Two thin printed plates of a quadcopter body lie 7 mm apart, and near their four corners nothing fills the gap. An M3 screw passes through both plates at each corner and draws them together with 250 N; this part stands on the screw and keeps the gap. It should weigh next to nothing and withstand sun and frost, and a hundred are needed a year.

The load is pure compression, with a steel screw inside to keep the part upright, so a plain tube will do. Printed in ASA it weighs about 0.14 g and costs almost nothing, and I can make it exactly as long as the gap, 7 mm.

The bore is 3.4 mm, to clear M3, with a 0.3 mm chamfer at both ends to lead the screw in. The outside is 6 mm. At the end faces, outside the chamfer, that leaves 15.7 mm², so 250 N gives 16 MPa. ASA carries that, but it creeps, and the screw needs tightening again after a day.

It is printed upright and solid. The clamp then presses the layers together, and their weak bond is never pulled.

The part in CadQuery (millimetres):

```python
"""Gap sleeve."""

import cadquery as cq

GAP = 7
POST_D = 6
BOLT_HOLE = 3.4  # clears M3
LEAD_IN = 0.3  # chamfer at both ends of the bore

result = (
    cq.Workplane("XY")
    .circle(POST_D / 2)
    .circle(BOLT_HOLE / 2)
    .extrude(GAP)
    .edges(cq.selectors.RadiusNthSelector(0))
    .chamfer(LEAD_IN)
)
```
